- Guides two carbon brushes onto the commutator of a 24 V motor and carries its filter board.
- Datum: motor axis, end face of the motor shell z = 0, +z toward the board.
- Commutator: 23 mm, z −4.2 to 15.8, 4,400 rpm either way.
- Brushes: 6 mm wide, 10 mm along the axis, at 90 and 270°, outer ends at radius 22.5 when new. Their leads leave toward +z. Springs: 5.4 mm across, 9 mm long when fitted, 2.5 N.
- Shell: 70 mm bore; notches 6 mm wide and 2.05 mm deep at 90, 215 and 325°, inside a 73 mm cap bore.
- Bolts: M5, at radius 30.5, 0 and 180°.
- Board: 66 mm ring, two 2.9 mm tapping screws at radius 28, −30 and 150°.
- Sparks, carbon dust, heat from 7.8 A.
- 20,000 a year.

The holder has to insulate, stand heat next to sparks and not feed a flame, so I mould it in flame-retardant PBT with 30 % glass.

A 2 mm disc fills the shell's bore, and three 5.9 mm lugs lie in the notches. As these are unevenly spaced, the brushes can stand in one position only.

The two channels are 6.2 mm wide and 10.2 mm high, 0.2 mm more than the brush, and end at radius 31.5. That gives each spring its 9 mm behind a new brush, with a 2 mm wall to push on. They are open toward +z. Brushes and springs drop in from there, the board then closes the channels, and the mould needs no slides.

A 26 mm hole clears the commutator by 1.5 mm all round, so the channels guide the brush close to where it rubs. Two bosses with 2.45 mm pilot holes take the board's screws, and two 5.3 mm holes let the bolts through.

The part in CadQuery (millimetres):

```python
"""Brush holder. Its lugs lie in the notches of the shell, under the cap; the filter board closes its two channels."""

import math
import cadquery as cq

SCREW_D = 5
BOLT_R = 30.5
SHELL_BORE = 70
REGISTER_D = 73
HOLDER_WALL = 2
HOLDER_HOLE = 26
LUG_W, LUG_ANGLES = 6, (90, 215, 325)  # uneven, so that the brush holder fits the shell one way only
BRUSH_W = 6
BRUSH_H = 10
CHANNEL_END = 31.5
CHANNEL_H = BRUSH_H + 0.2
BOARD_SCREW_R = 28
BOARD_SCREW_ANGLE = -30


def polar(radius, angle):
    return radius * math.cos(math.radians(angle)), radius * math.sin(math.radians(angle))


BOARD_SCREWS = [polar(way * BOARD_SCREW_R, BOARD_SCREW_ANGLE) for way in (1, -1)]


def plane(z):
    return cq.Workplane("XY", origin=(0, 0, z))


# Base disc with its lugs
lug = (
    plane(-HOLDER_WALL)
    .center(SHELL_BORE / 2, 0)
    .rect(10, LUG_W - 0.1)
    .extrude(HOLDER_WALL)
    .intersect(plane(-HOLDER_WALL).circle(REGISTER_D / 2 - 0.2).extrude(HOLDER_WALL))
)
part = plane(-HOLDER_WALL).circle(SHELL_BORE / 2 - 0.15).extrude(HOLDER_WALL)
for angle in LUG_ANGLES:
    part = part.union(lug.rotate((0, 0, 0), (0, 0, 1), angle))

# Brush channels, wider towards the top
outline = (
    cq.Sketch()
    .rect(BRUSH_W + 0.2 + 2 * HOLDER_WALL, 2 * (CHANNEL_END + HOLDER_WALL))
    .vertices()
    .fillet(1.5)
)
walls = plane(0).placeSketch(outline).extrude(CHANNEL_H, taper=0.5)
draft = CHANNEL_H * math.tan(math.radians(0.5))
channel = (
    plane(0)
    .rect(BRUSH_W + 0.2, 2 * CHANNEL_END)
    .workplane(offset=CHANNEL_H)
    .rect(BRUSH_W + 0.2 + 2 * draft, 2 * (CHANNEL_END + draft))
    .loft(ruled=True, combine=False)
)
part = part.union(walls).cut(channel)

# Posts for the screws of the filter board
posts = (
    plane(0)
    .pushPoints(BOARD_SCREWS)
    .circle(6.5 / 2)
    .extrude(CHANNEL_H, taper=1)
)
part = (
    part.union(posts)
    .copyWorkplane(plane(CHANNEL_H))
    .pushPoints(BOARD_SCREWS)
    .circle(2.45 / 2)
    .cutBlind(-CHANNEL_H, taper=0.5)
)

# Centre hole and bolt holes
part = part.cut(
    plane(-HOLDER_WALL).circle(HOLDER_HOLE / 2).extrude(CHANNEL_H + HOLDER_WALL, taper=-0.5)
)
part = part.cut(
    plane(-HOLDER_WALL)
    .pushPoints([(BOLT_R, 0), (-BOLT_R, 0)])
    .circle((SCREW_D + 0.3) / 2)
    .extrude(HOLDER_WALL)
)

result = part
```
